Inside a paper figure's torso, this part holds one shoulder servo and supports the removable lid that carries the head. Datum: the middle of the servo's case; X to the back, Y up.

- Servo: case 22.8 × 12.2 mm, ear holes at X = ±13.9, a lead from its rear end below the ears. It enters from the side, through an opening from Y = −6.95 to 12.
- Below: a plate 3 mm thick, top at Y = −51.7, with a notch 6.2 mm wide at X = 5.3.
- Lid: underside at Y = 18.7. Its tongue hangs to Y = 6.6 between X = ±15.6.
- The torso, 43.4 mm deep inside, is lowered over the part. Its 0.3 mm card sill, 22.3 mm wide, must rest with its top at Y = −6.35.
- A 1 mm cross brace, 10 mm high at the joint, fits flush in the front edge at Y = −3.
- Torque about the shoulder: 0.15 N m.
- 80 a year.

Everything this part meets lies in one plane, so it is a flat cheek of 3 mm birch plywood, laser cut, with 1.4 mm pilots drilled for the ear screws.

The servo's lead prevents a straight entry. The 23.3 mm wide seat is open at the top, with a notch beside it for the lead, so the servo goes in 5.5 mm high and slides down. Its screws have 1.25 mm of wood toward the seat and are driven gently.

A 0.3 mm recess in the seat's floor takes the sill. The brace has a housing 1 mm deep.

Two posts outside the tongue carry the lid. They taper to 3.5 mm at the top, to lead the torso on.

The stem is 10 mm wide, with face grain along it, and ends in a 6 mm tenon. If the tenon took all the torque, it would see 150 / (3 × 6² / 6) = 8 MPa. Haunches of 4 mm join stem and head.

The part in CadQuery (millimetres):

```python
"""Cradle. A cheek that stands on the horn plate, holds a shoulder servo and carries the lid. The origin is the middle of the servo's seat, X runs to the back, Y is up."""

import cadquery as cq

CARD = 0.3  # shells, about 230 g/m2
GREYBOARD = 1.0  # flat spacers and ribs
PLY = 3.0  # birch plywood, for all that takes a screw
FIT = 0.15  # play on each side where one piece slides into another
SLOT_PLAY = 0.2  # a slot or notch is this much larger than the tab in it
LEAD_IN = 0.5  # chamfer on what goes first into a slot or sleeve
SERVO_LENGTH, SERVO_WIDTH = 22.8, 12.2
SERVO_NOSE = 6.1  # output's axis to the lead's end of the case
SERVO_OFFSET = SERVO_LENGTH / 2 - SERVO_NOSE  # output's axis to the middle of the case
EARS_PITCH = 27.8
WINDOW_LENGTH, WINDOW_WIDTH = SERVO_LENGTH + 0.5, SERVO_WIDTH + 0.5  # seat for a 9 g micro servo
ENTRY_SHIFT = 5.5
NOTCH_START, NOTCH_END = 3, 16.5  # across and along, from the seat's middle; the lead has room for a bend of three diameters
SCREW_PILOT = 1.4
BODY = 44  # legs and torso are square in plan
INSET = BODY - 2 * CARD - 2 * FIT  # what slides inside them
LEG_HEIGHT = 43.5
WAIST_GAP = 1.5
HIP_Z = LEG_HEIGHT + WAIST_GAP
HIP_HEIGHT = 15  # below the torso
TORSO_Z = HIP_Z + HIP_HEIGHT
TORSO_HEIGHT = 59
TORSO_TOP = TORSO_Z + TORSO_HEIGHT
AXIS_Y = SERVO_OFFSET
SHOULDER_Z = 100
CHEEK_STEM, CHEEK_TENON, CHEEK_HAUNCH = 10, 6, 4
CHEEK_BELOW, CHEEK_ABOVE = 12, 6  # its head, from the shoulder line
POST_TOP = 3.5  # the lid lies on two posts of each cheek, which taper to lead the torso on
BRACE_WAIST = 10
BRACE_DROP = 3


def servo_cutout():
    """Seat, way in and pilot holes for a 9 g servo. Its lead is toward +X, and it comes in on the +Y side."""
    seat = cq.Workplane().center(0, ENTRY_SHIFT / 2).rect(WINDOW_LENGTH, WINDOW_WIDTH + ENTRY_SHIFT).extrude(PLY)
    notch = (
        cq.Workplane()
        .center(0, NOTCH_START)
        .rect(NOTCH_END, WINDOW_WIDTH / 2 + ENTRY_SHIFT - NOTCH_START, centered=False)
        .extrude(PLY)
    )
    pilots = cq.Workplane().rarray(EARS_PITCH, 1, 2, 1).circle(SCREW_PILOT / 2).extrude(PLY)
    return seat.union(notch).union(pilots)


foot, top = HIP_Z + CARD + PLY - SHOULDER_Z, TORSO_TOP - CARD - SHOULDER_Z
tip = foot - (PLY - SLOT_PLAY)

half = [
    (INSET / 2, -CHEEK_BELOW),
    (INSET / 2, CHEEK_ABOVE),
    (NOTCH_END + POST_TOP, top),
    (NOTCH_END, top),
    (NOTCH_END, CHEEK_ABOVE),
]
# haunch, stem and tenon, from the stem's middle line
stem = [
    (CHEEK_STEM / 2 + CHEEK_HAUNCH, -CHEEK_BELOW),
    (CHEEK_STEM / 2, -CHEEK_BELOW - CHEEK_HAUNCH),
    (CHEEK_STEM / 2, foot),
    (CHEEK_TENON / 2, foot),
    (CHEEK_TENON / 2, tip + LEAD_IN),
    (CHEEK_TENON / 2 - LEAD_IN, tip),
]
outline = [
    *half,
    *((-x, y) for x, y in reversed(half)),
    *((AXIS_Y - x, y) for x, y in stem),
    *((AXIS_Y + x, y) for x, y in reversed(stem)),
]

# for the torso's sill
sill = cq.Workplane().center(0, -WINDOW_WIDTH / 2 - CARD / 2).rect(WINDOW_LENGTH, CARD).extrude(PLY)
brace = cq.Workplane().center(-INSET / 2, -BRACE_DROP).rect(2 * GREYBOARD, BRACE_WAIST + SLOT_PLAY).extrude(PLY)

cheek = (
    cq.Workplane()
    .polyline(outline)
    .close()
    .extrude(PLY)
    .cut(servo_cutout())
    .cut(sill)
    .cut(brace)
)
cheek = (
    cheek.edges("|Z")
    .filter(lambda e: abs(abs(e.Center().x) - WINDOW_LENGTH / 2) < 1e-4 and e.Center().y > 0)
    .chamfer(LEAD_IN)
)

result = cheek
```
